Beside the connector recess of a battery cartridge, an upright gap opens onto live terminals, and this part closes it. Measure x from the case's left side, y back from its front face and z up from its underside. A flat front plate, 1.2 mm thick, ends at x = 119, with its outer face at y = 0; its edge has notches 12.8 mm wide and 3 mm deep at z = 30 and 120. The back of the recess is a panel that slopes from y = 32.7 at z = 13.5 to y = 0 at z = 135.5, and a flange, 14 mm deep, runs back from it with its left face at x = 131. The cheek comes in from the right together with that panel. It carries only knocks from a hand or plug. The production rate is 20,000 a year.

Two faces have to be closed: the strip beside the front plate, and the recess's left side. An angle of 1.2 mm steel DC01 does both with one bend. It is blanked and joggled in a progressive die, folded on the brake, welded to the panel's flange and powder-coated with it.

The web follows the recess's taper. It ends at y = 46.7 at the bottom and y = 14 at the top, so that it laps the flange all the way up for the spot welds. The front strip starts 0.4 mm from the plate's edge, to leave room for paint and tolerance.

Since the part arrives from the right, its two tongues point left. They are 12 mm wide, step back 1.5 mm through the notches and reach 8 mm from the strip's edge, behind the plate. They hold that edge without a fastener.

The part in FreeCAD (millimetres):

```python
"""Pocket cheek."""

import FreeCAD as App
import Part
from FreeCAD import Vector
from math import cos, radians, sin, tan

H = 150
T, R = 1.2, 1.2  # sheet and inside bend radius
BEND = T + R
GAP = 0.4
CORNER = 1
SEAM = 119
JOG, JOG_ANGLE, TONGUE = 1.5, 30, 8  # a tongue's step, its ramp and its reach
PLATE_HOOK = 45
HOOK_W = 12
LEAN, LEDGE, BAND, CHEEK_X = 15, 13.5, 135.5, 131
LAP = 14  # room for a spot weld
FOOT_Y = (BAND - LEDGE) * tan(radians(LEAN))


def fillet(shape, radius, *middles):
    """Round the edges that have their middles at these points."""
    edges = [
        min(shape.Edges, key=lambda edge: (edge.CenterOfMass - middle).Length)
        for middle in middles
    ]
    return shape.makeFillet(radius, edges)


def tongue(width, reach=TONGUE, step=JOG):
    """A joggled tongue that leaves the sheet's edge at the origin towards -X and steps inward (+Y), to go behind its neighbour."""
    ramp = radians(JOG_ANGLE)
    setback, lead = R * tan(ramp / 2), BEND * tan(ramp / 2)
    top = -lead - step / tan(ramp)  # where the ramp meets the stepped part

    def side(depth):
        """Lines and bends of the sheet's face at this depth, from tip to root."""
        normals = [Vector(sin(a), cos(a), 0) for a in (0, ramp / 2, ramp)]
        upper = [Vector(top - setback, step - R, 0) + n * (R + depth) for n in normals]
        lower = [Vector(0, BEND, 0) - n * (BEND - depth) for n in reversed(normals)]
        return [
            Part.LineSegment(Vector(-reach, step + depth, 0), upper[0]),
            Part.Arc(*upper),
            Part.LineSegment(upper[2], lower[0]),
            Part.Arc(*lower),
            Part.LineSegment(lower[2], Vector(1, depth, 0)),
        ]

    outer, inner = side(0), side(T)
    root = Part.LineSegment(Vector(1, 0, 0), Vector(1, T, 0))
    tip = Part.LineSegment(Vector(-reach, step + T, 0), Vector(-reach, step, 0))
    outline = outer + [root] + inner[::-1] + [tip]
    face = Part.Face(Part.Wire([curve.toShape() for curve in outline]))
    face.translate(Vector(0, 0, -width / 2))
    return fillet(
        face.extrude(Vector(0, 0, width)),
        CORNER,
        Vector(-reach, step + T / 2, -width / 2),
        Vector(-reach, step + T / 2, width / 2),
    )


x0, z0, z1 = SEAM + GAP, LEDGE + GAP, BAND - 2 * GAP

strip = fillet(
    Part.makeBox(CHEEK_X - x0, T, z1 - z0, Vector(x0, 0, z0)),
    CORNER,
    Vector(x0, T / 2, z0),
    Vector(x0, T / 2, z1),
)

outline = [(0, z0), (FOOT_Y + LAP, z0), (LAP, z1), (0, z1), (0, z0)]
web = Part.Face(Part.makePolygon([Vector(CHEEK_X, y, z) for y, z in outline]))
web = fillet(
    web.extrude(Vector(-T, 0, 0)),
    CORNER,
    Vector(CHEEK_X - T / 2, FOOT_Y + LAP, z0),
    Vector(CHEEK_X - T / 2, LAP, z1),
)

# the bend between strip and web
cheek = strip.fuse(web).removeSplitter()
cheek = fillet(cheek, R, Vector(CHEEK_X - T, T, (z0 + z1) / 2))
cheek = fillet(cheek, BEND, Vector(CHEEK_X, 0, (z0 + z1) / 2))

for z in (-PLATE_HOOK, PLATE_HOOK):
    cheek = cheek.fuse(tongue(HOOK_W).translated(Vector(x0, 0, H / 2 + z)))

result = cheek.removeSplitter()
Part.show(result)
```
